One earth wire, 0.8 to 3.3 mm thick, has to be held against the outer face of a straight copper arm 1.2 mm thick, through vibration and an 80 N pull, with no retightening. Measured from the arm's root, the arm becomes a tang 4.3 mm wide at 13.5 mm, and at 16.2 mm its tip bends toward the inner side; the wire comes down the outer face from beyond the tip. There is room for 13 mm on the inner side and 7.2 mm across, a 3.5 mm screwdriver pressing from that side must open the clamp for the thickest wire, and with two in each product the need is 1,000,000 a year.

A soft spring keeps its force as strands settle, so the clamp is a loop of stainless 1.4310 strip, 0.65 × 6.8 mm, in temper C1900. It is stamped flat and closed on radial slides.

One leg lies 13 mm along the arm's inner face. The loop turns back over the tang, which passes through a 4.5 mm wide window with 0.1 mm on each side. The window's outer edge rests on the tang when empty and pulls the wire onto the copper when loaded. The fixed leg ends in a 4.3 mm tongue that enters the same window. Cheeks of 1.15 mm remain beside it. The pull on the wire runs across the strip and bends them: about half of it, 40 N, comes on the window's outer edge, 6.5 mm from the inner one, and the clamping force adds some 50 N·mm. That makes about 310 N·mm. Two cheeks 0.65 mm thick begin to yield at 2 × 1.15 × 0.65² / 6 × 1700 = 275 N·mm and give way at 1.5 times that, 413 N·mm. So they hold the 80 N, but may take a slight set.

The two large bends have inside radii of 3.5 and 3.1 mm, over four times the thickness. A tail runs 3.8 mm past the tang and shuts the wire's way in until the blade opens it. Full opening, about 3.6 mm, is estimated to reach the 1700 MPa proof stress, so each spring is pressed there once beforehand. The program draws the spring free, as it must stand after the pressing, with the main bend at 151°. At 155° the window would only touch the empty tang, without force. From 151° its outer edge has to be drawn 1.1 mm outward to pass over the tang, which gives about 8 N there.

CAD program (FreeCAD, mm):

```python
"""Cage spring, drawn free, as it stands after pressing; the tang holds its main bend 4 degrees further closed."""

import math

import FreeCAD as App
import Part
from FreeCAD import Vector

BAR_T = 1.2
FLANGE_TO = 12.5
TANG_W = 4.3
TANG_FROM = FLANGE_TO + 1
SPRING_T, SPRING_W, LEG_FROM, LEG_TO = 0.65, 6.8, 3, 16
# Free, the main bend stands so many degrees further open than on the tang; back and window turn about its centroid
PRELOAD, BEND_CENTROID = 4, (-3.45, 0.29)
SPRING_BENDS = [(155 - PRELOAD, 3.5, 9), (107, 3.1, 7.5), (13, 6, 4.8)]
WINDOW_L, WINDOW_W = 6.5, TANG_W + 0.2


def strip_line(start, heading, first, bends, thickness, offset):
    """A line along a bent strip, offset to the left of its middle: a straight, then bends (angle, inside radius, next straight), left turns positive."""

    def along(degrees):
        a = math.radians(degrees)
        return Vector(math.cos(a), math.sin(a), 0)

    def left(degrees):
        return along(degrees + 90)

    p = start + left(heading) * offset
    q = p + along(heading) * first
    edges = [Part.makeLine(p, q)]
    for angle, radius, length in bends:
        r = math.copysign(radius + thickness / 2, angle) - offset
        center = q + left(heading) * r
        middle = center - left(heading + angle / 2) * r
        p = center - left(heading + angle) * r
        edges.append(Part.Arc(q, middle, p).toShape())
        heading += angle
        q = p + along(heading) * length
        edges.append(Part.makeLine(p, q))
    return edges


def spring_line(offset):
    return strip_line(
        Vector(-SPRING_T / 2, FLANGE_TO, -SPRING_W / 2),
        -90,
        FLANGE_TO - LEG_FROM,
        [(-a, r, s) for a, r, s in SPRING_BENDS],
        SPRING_T,
        offset,
    )


right_side = spring_line(-SPRING_T / 2)
left_side = spring_line(SPRING_T / 2)
far_end = Part.makeLine(right_side[-1].Vertexes[-1].Point, left_side[-1].Vertexes[-1].Point)
near_end = Part.makeLine(left_side[0].Vertexes[0].Point, right_side[0].Vertexes[0].Point)
outline = Part.Wire(right_side + [far_end] + left_side[::-1] + [near_end])
spring = Part.Face(outline).extrude(Vector(0, 0, SPRING_W))

# Window, placed as fitted, where its outer edge bears on the tang, then turned back with the free bend
window = Part.makeBox(
    WINDOW_L, WINDOW_L, WINDOW_W, Vector(BAR_T - WINDOW_L, TANG_FROM, -WINDOW_W / 2)
)
window.rotate(Vector(*BEND_CENTROID, 0), Vector(0, 0, 1), PRELOAD)

# The fixed leg ends in a tongue that passes through the window behind the tang
tongue = Part.makeBox(
    SPRING_T, LEG_TO - FLANGE_TO, TANG_W, Vector(-SPRING_T, FLANGE_TO, -TANG_W / 2)
)

result = spring.cut(window).fuse(tongue).removeSplitter()
Part.show(result)
```
